When a technician lays the upper cast in a dental articulator, a fine point shows where the front teeth belong. This part is that point. Positions are in millimetres along its axis from the centre of the upright pin that carries it.

- Pin: cross hole 2.00 reamed, clear length from 2.0 ahead of centre to 2.3 behind.
- Working position of the tip: 21.5 behind centre. The user can push it 2.8 further, until it meets a support plate.
- It must stay where it is set, yet slide by finger. A rubber O-ring, 1.2 bore and 0.5 cord, is available for this.
- A moulded plastic knob grips the front end, from 12.3 ahead of centre forward.
- Side knocks of 5 N at the tip must not bend it.
- Wet plaster. Yearly number 4,000.

The side load falls on a very thin tip, so the material comes first. The needle tapers over its last 10 mm to 0.3 mm across. The taper's weakest section is about 0.9 mm behind the point, where it is 0.45 mm thick: 5 N at the point gives some 500 MPa there. Annealed stainless would bend, so I use stainless 420, turned soft, hardened and then ground, and passivated.

The body is 1.98 mm across, 0.02 mm under the hole, and 37.5 mm long.

A groove 0.8 mm wide and 1.2 mm in diameter carries the O-ring. In the 2 mm hole the 0.5 mm cord has 0.4 mm of room, so it is squeezed by a fifth and drags enough to hold. The groove lies 1 mm ahead of the pin's centre, which keeps the ring inside the hole over the full 2.8 mm push. Pushed that far, 5 N at the point puts about 620 MPa on the groove, which also needs the hardened steel.

A second groove, 1.4 mm in diameter near the blunt end, lets the knob's plastic lock on.

CAD program (CadQuery, mm):

```python
"""Pointer. One groove keys the knob, the other holds the O-ring.

Built along z, with the blunt end on z = 0, the pin's centre at z = 16 and the tip at z = 37.5.
PIN_X, RING_X, POINTER_X and POINTER_TIP_X are places in the whole articulator, and rise toward its back.
"""

import cadquery as cq

PIN_X = -57.5
POINTER_D, POINTER_LENGTH, POINTER_CONE, POINTER_TIP_X = 2, 37.5, 10, -36
POINTER_FIT = 0.02
RING_X = PIN_X - 1
RING_BORE = 1.2
GROOVE_W = 0.8
KNOB_GROOVE_Z = 1.5
KNOB_GROOVE_D = 1.4


def groove(z, width, d):
    """A square groove round the z axis, by its middle and its floor's diameter."""
    return (
        cq.Workplane("XY", origin=(0, 0, z))
        .circle(d)
        .circle(d / 2)
        .extrude(width / 2, both=True)
    )


POINTER_X = POINTER_TIP_X - POINTER_LENGTH

r = (POINTER_D - POINTER_FIT) / 2
pointer = (
    cq.Workplane("XZ")
    .polyline([(0, 0), (r, 0), (r, POINTER_LENGTH - POINTER_CONE), (0.15, POINTER_LENGTH), (0, POINTER_LENGTH)])
    .close()
    .revolve(360, (0, 0, 0), (0, 1, 0))
    .cut(groove(KNOB_GROOVE_Z, GROOVE_W, KNOB_GROOVE_D))
    .cut(groove(RING_X - POINTER_X, GROOVE_W, RING_BORE))
)

result = pointer
```
